A spray nozzle hangs below a drone's motor pod on an upright 18 mm tube, and this piece joins the tube to the pod's flat underside. Taking that underside and the tube's axis as datum, two captive M4 nuts lie 21 mm either side of the axis, the tube's top end sits 5 mm down, and a 3 mm cross pin passes through it 15 mm down, parallel to the line of the nuts. The nozzle's tip is 239 mm down and may be knocked sideways with 20 N from any direction; 8,000 pieces are needed a year, and they get wet with fertiliser and pesticide.

A knock of 20 N at 239 mm gives 4.8 N m at the pod. The worst direction is across the line of the screws, where the piece tips over its long edge, 14 mm from them. Each screw then pulls with 4.8 / 0.014 / 2 = 171 N, which M4 takes easily.

Glass-filled nylon doesn't corrode under the spray, and moulding makes flange and socket together. The flange is 28 by 54 mm and 4.4 mm thick.

The socket reaches 25 mm down and holds 20 mm of tube. It is moulded undersize with draft, then reamed to 18.1 mm, because a tapered hole would let the tube rock. A narrower hole above leaves a ledge that sets the tube's height. The wall is about 3 mm, and at the pin hole the knock gives only about 6 MPa.

The model, in CadQuery:

```python
"""Rod mount."""

import math
import cadquery as cq

DRAFT = 1
CLEAR = {2.5: 2.9, 3: 3.4, 4: 4.5, 5: 5.5}
DRILL_POINT = 118
ROD_D = 18
ROD_START = 5
ROD_PIN = 10
ROD_MOUNT_H = 25
ROD_SCREW_Y = 21
ROD_FLANGE_T = 4.4
LEAD_IN = 0.6

ROD_SCREWS = [(0, -ROD_SCREW_Y), (0, ROD_SCREW_Y)]
down = cq.Plane(origin=(0, 0, 0), xDir=(1, 0, 0), normal=(0, 0, -1))

flange = (
    cq.Workplane(down)
    .placeSketch(cq.Sketch().rect(28, 2 * ROD_SCREW_Y + 12).vertices().fillet(11))
    .extrude(ROD_FLANGE_T, taper=2)
)
boss = cq.Workplane(down).circle((ROD_D + 6.5) / 2).extrude(ROD_MOUNT_H, taper=DRAFT)
screw_holes = (
    cq.Workplane(down)
    .pushPoints(ROD_SCREWS)
    .circle(CLEAR[4] / 2)
    .extrude(ROD_FLANGE_T, taper=-DRAFT)
)
passage = (
    cq.Workplane("XY", origin=(0, 0, -ROD_START))
    .circle((ROD_D - 1.6) / 2)
    .extrude(ROD_START, taper=DRAFT)
)

# A blind hole that ends in the drill's point, with a lead-in at its mouth.
drill_r = (ROD_D + 0.1) / 2
mouth_r = ROD_D / 2 + LEAD_IN
rod_hole = (
    cq.Workplane("XZ")
    .polyline([
        (0, -ROD_MOUNT_H),
        (mouth_r, -ROD_MOUNT_H),
        (drill_r, -ROD_MOUNT_H + mouth_r - drill_r),
        (drill_r, -ROD_START),
        (0, -ROD_START + drill_r / math.tan(math.radians(DRILL_POINT / 2))),
    ])
    .close()
    .revolve(360, (0, 0, 0), (0, 1, 0))
)
pin_hole = (
    cq.Workplane("XZ", origin=(0, 0, -ROD_START - ROD_PIN))
    .circle(3 / 2)
    .extrude(15, both=True)
)

result = (
    flange.union(boss)
    .cut(screw_holes)
    .cut(passage)
    .cut(rod_hole)
    .cut(pin_hole)
)
```
